A servo turns a robot's first axis through this pinion, which meshes in grease with a 75-tooth gear of module 1.5 and 20° pressure angle, 75 mm from the motor's axis. Measured from the motor's flange, the gear's teeth lie at 44 to 56 mm; the Ø19 shaft runs from a Ø25 shoulder at 7 mm to its end at 55 mm, with a 6 mm key that stands 12 mm from the axis and an M6 thread in the end. Pinion and motor go in together through a Ø46 hole. It runs at 3,000 rpm, reverses often and passes 14.2 N m at peak; 200 a year.

The centre distance fixes the count: 2 × 75 / 1.5 − 75 = 25 teeth. Their tip diameter is 40.5 mm, which passes the Ø46 hole.

At peak the tooth force is 14.2 / 0.01875 = 757 N. Over the 11.5 mm that really mesh, root bending is about 757 / (11.5 × 1.5 × 0.34) = 129 MPa. That is modest for case-hardened 16MnCr5, and the hard flanks resist wear from the constant reversing.

The blank is turned, hobbed, broached for the key, hardened and ground in the bore. Its hub is Ø32, below the 33.75 mm root circle, so the hob runs out freely.

The pinion is 48.5 mm long. It bears on the shaft's shoulder and stands 0.5 mm past the shaft's end, so a washer and screw clamp it. The teeth are thinned by 0.075 mm for backlash.

CAD program (CadQuery, mm):

```python
"""J1 pinion. z = 0 is its toothed end, at the shaft's free end; +z points to the motor, whose flange lies at z = 55.5."""

import math
import cadquery as cq

LEAD_IN = 0.5  # chamfer on seats, spigots and shaft ends


def polar(r, angle, about=(0, 0)):
    return about[0] + r * math.cos(math.radians(angle)), about[1] + r * math.sin(math.radians(angle))


END_GAP = 0.5
BIG_SHAFT = (19, 55)  # diameter, length
BIG_SHOULDER = (25, 7)
BIG_KEY = 6
J1_MODULE = 1.5
J1_PINION_TEETH = 25
J1_PINION_L, J1_PINION_W, J1_PINION_HUB, J1_KEYWAY_TO = BIG_SHAFT[1] - BIG_SHOULDER[1] + END_GAP, 13, 32, 12.3


def gear_outline(module, teeth, backlash):
    """Involute teeth of 20 degrees, the first on +x."""
    pitch_r, pressure = module * teeth / 2, math.radians(20)
    base_r, root_r, tip_r = pitch_r * math.cos(pressure), pitch_r - 1.25 * module, pitch_r + module

    def half(r):
        slope = math.acos(min(base_r / r, 1))
        return math.degrees((math.pi * module / 2 - backlash) / 2 / pitch_r + math.tan(pressure) - pressure - math.tan(slope) + slope)

    radii = [base_r + (tip_r - base_r) * f for f in (0, 0.15, 0.4, 0.7, 1)]
    step, blend = 360 / teeth, 0.45 * module
    base = half(base_r)
    foot = base + math.degrees(math.asin(blend / (root_r + blend)))
    neck_r = math.sqrt(root_r ** 2 + 2 * root_r * blend)

    def blend_middle(middle, side):
        centre = polar(root_r + blend, middle + side * foot)
        return polar(blend, middle + side * ((foot + base) / 2 + 225), centre)

    outline = cq.Workplane("XY").moveTo(*polar(root_r, -foot))
    for k in range(teeth):
        a = k * step
        rising = [polar(r, a - half(r)) for r in radii]
        falling = [polar(r, a + half(r)) for r in reversed(radii)]
        outline = (
            outline
            .threePointArc(blend_middle(a, -1), polar(neck_r, a - base))
            .lineTo(*rising[0])
            .spline(rising[1:], includeCurrent=True)
            .threePointArc(polar(tip_r, a), falling[0])
            .spline(falling[1:], includeCurrent=True)
            .lineTo(*polar(neck_r, a + base))
            .threePointArc(blend_middle(a, 1), polar(root_r, a + foot))
            .threePointArc(polar(root_r, a + step / 2), polar(root_r, a + step - foot))
        )
    return outline.close()


def backlash_of(module):
    return 0.05 * module


tip_r = J1_MODULE * (J1_PINION_TEETH + 2) / 2
hub_r = J1_PINION_HUB / 2
bore_r = BIG_SHAFT[0] / 2

# (radius, z) corners of the turned blank
blank = (
    cq.Workplane("XZ")
    .polyline([
        (tip_r - LEAD_IN, 0),
        (tip_r, LEAD_IN),
        (tip_r, J1_PINION_W - LEAD_IN),
        (tip_r - LEAD_IN, J1_PINION_W),
        (hub_r, J1_PINION_W),
        (hub_r, J1_PINION_L - LEAD_IN),
        (hub_r - LEAD_IN, J1_PINION_L),
        (bore_r + LEAD_IN, J1_PINION_L),
        (bore_r, J1_PINION_L - LEAD_IN),
        (bore_r, LEAD_IN),
        (bore_r + LEAD_IN, 0),
    ])
    .close()
    .revolve(360, (0, 0, 0), (0, 1, 0))
)

keyway = (
    cq.Workplane("XY")
    .center(J1_KEYWAY_TO / 2, 0)
    .rect(J1_KEYWAY_TO, BIG_KEY)
    .extrude(J1_PINION_L)
)

result = (
    gear_outline(J1_MODULE, J1_PINION_TEETH, backlash_of(J1_MODULE))
    .extrude(J1_PINION_L)
    .intersect(blank)
    .cut(keyway)
)
```
